The upper half of a drive housing is open for design, 3,000 a year. Put zero at the centre of the lower half's rim, a flat face 100.35 × 70.65 with 3.7 corner radii. M4 holes are tapped in it at ±45, ±30.15 for M4 × 30 cap screws with 1.2 mm lock washers. Their heads must not stand proud, and they may enter the rim by 9.5.

Under the lid are a plate 92.6 × 62.9 with 11 mm corners cut off, up to 3.0; a board, x −44 to 5, y ±31.4, less 8 mm corners, up to 10.6; a 32 mm motor at (26.4, 14.6), up to 19.0; and wires near the middle, up to 22.3.

A flat rubber seal, 1.5 mm thick, goes in the joint and should be squeezed by about a quarter, whatever the screws' torque. Strong water jets, IP56, some acid fume. Keep it light.

A light, stiff box with thin walls, at 3,000 a year, is a die casting in A380 aluminium, coated against fume. The outside is drafted 1° and the inside 1.5°, both steeper toward the roof, whose edges are rounded.

The wires reach 22.3, so the room inside ends at 23.8; with a 2.5 mm roof the lid is 26.3 high. The walls are 3.2 at the rim.

The corners are cut down by 7 mm, which hides the 5.2 of screw head and washer. It also leaves 19.3 under the washer, so an M4 × 30 enters the rim by 9.5. The screw holes are cast, tapering from 5.4 to 4.4.

The seal's squeeze must not depend on torque, so metal meets metal: a 1 mm lip runs round the edge, and within it the rim is cut back by 1.15. That squeezes the 1.5 mm seal by 23%. The rim is cast with 0.5 mm of stock and milled flat.

The part in FreeCAD (millimetres):

```python
"""Lid. The origin lies in the rim's plane, 23 mm from the brief's zero toward -x."""

from math import radians, sin, sqrt, tan

import FreeCAD as App
import Part
from FreeCAD import Vector

CASE_L, CASE_W, CASE_H, CASE_R, CASE_X = 101, 71.3, 45, 4, 23
RIM, SEAM_EDGE, DRAFT, CORE_DRAFT = 18.7, 0.3, 1, 2
REBATE = 1.15
LID_LIP = 1
WALL = 3.2
FLOOR = 3
ROOF = 2.5
ROOM_R = 1.2
STOCK = 0.5
SCREW_IN, CORNER_BOSS, RECESS, RECESS_H = 5.5, 4.7, 16, 7
LID_H = CASE_H - RIM
SEAM_IN = RIM * tan(radians(DRAFT))
CORNERS = [(CASE_X + i * (CASE_L / 2 - SCREW_IN), j * (CASE_W / 2 - SCREW_IN)) for i, j in ((-1, -1), (1, -1), (1, 1), (-1, 1))]


def outline(quarter, z):
    """A closed wire from the corners (x, y, radius) of its +x +y quarter, counterclockwise."""
    corners = []
    for i, j in ((1, 1), (-1, 1), (-1, -1), (1, -1)):
        for x, y, r in quarter[::i * j]:
            corners.append((Vector(CASE_X + i * x, j * y, z), r))
    arcs = []
    for n, (p, r) in enumerate(corners):
        u = (corners[n - 1][0] - p).normalize()
        v = (corners[(n + 1) % len(corners)][0] - p).normalize()
        half = u.getAngle(v) / 2
        middle = (u + v).normalize() * (r / sin(half) - r)
        arcs.append((p + u * (r / tan(half)), p + middle, p + v * (r / tan(half))))
    edges = []
    for n, (start, middle, end) in enumerate(arcs):
        edges.append(Part.LineSegment(arcs[n - 1][2], start).toShape())
        edges.append(Part.Arc(start, middle, end).toShape())
    return Part.Wire(edges)


def outside(inset, z):
    return outline([(CASE_L / 2 - inset, CASE_W / 2 - inset, CASE_R - inset)], z)


def inside(inset, z):
    """The room at the seam, between the walls and the corner bosses, drawn in by inset."""
    x = CASE_L / 2 - SEAM_IN - WALL - inset
    y = CASE_W / 2 - SEAM_IN - WALL - inset
    boss = SCREW_IN + CORNER_BOSS + inset
    boss_x, boss_y = CASE_L / 2 - boss, CASE_W / 2 - boss
    return outline([
        (x, boss_y, ROOM_R - inset),
        (boss_x, boss_y, CORNER_BOSS + inset),
        (boss_x, y, ROOM_R - inset),
    ], z)


def octagon(inset, corner, radius, z, height, draft):
    """A drafted block with cut corners and a rounded top edge."""
    wires = []
    for h in (0, height):
        d = h * tan(radians(draft))
        x, y = CASE_L / 2 - inset - d, CASE_W / 2 - inset - d
        c = corner - d * (2 - sqrt(2))
        wires.append(outline([(x, y - c, radius - d), (x - c, y, radius - d)], z + h))
    block = Part.makeLoft(wires, True, True)
    top = max(block.Faces, key=lambda f: f.CenterOfMass.z)
    return block.makeFillet(1.2, top.Edges)


def lid_room():
    step = LID_H - RECESS_H - FLOOR
    taper_in = (step + STOCK) * tan(radians(CORE_DRAFT - 0.5))
    room = Part.makeLoft([inside(0, -STOCK), inside(taper_in, step)], True, True)
    # within the corner recesses
    upper = octagon(SEAM_IN + WALL + taper_in, RECESS - 3, 3, step, LID_H - ROOF - step, CORE_DRAFT + 1)
    screws = [Part.makeCone(5.4 / 2, 4.4 / 2, LID_H - RECESS_H + STOCK, Vector(x, y, -STOCK)) for x, y in CORNERS]
    return room.multiFuse([upper] + screws).removeSplitter()


def lid_casting():
    """As cast, with stock on the rim."""
    inset = SEAM_IN + (LID_H - RECESS_H + STOCK) * tan(radians(DRAFT))
    lid = Part.makeLoft([outside(SEAM_IN, -STOCK), outside(inset, LID_H - RECESS_H)], True, True)
    top = octagon(inset, RECESS - inset, 2, LID_H - RECESS_H, RECESS_H, CORE_DRAFT)
    return lid.fuse(top).removeSplitter().cut(lid_room())


lid = lid_casting()
lid = lid.cut(Part.makeBox(CASE_L, CASE_W, CASE_H, Vector(CASE_X - CASE_L / 2, -CASE_W / 2, -CASE_H)))
rim = min(lid.Faces, key=lambda f: f.CenterOfMass.z)
lid = lid.makeChamfer(SEAM_EDGE, rim.OuterWire.Edges)
lid = lid.cut(Part.Face(outside(SEAM_IN + LID_LIP, 0)).extrude(Vector(0, 0, REBATE)))

result = lid.removeSplitter()
Part.show(result)
```
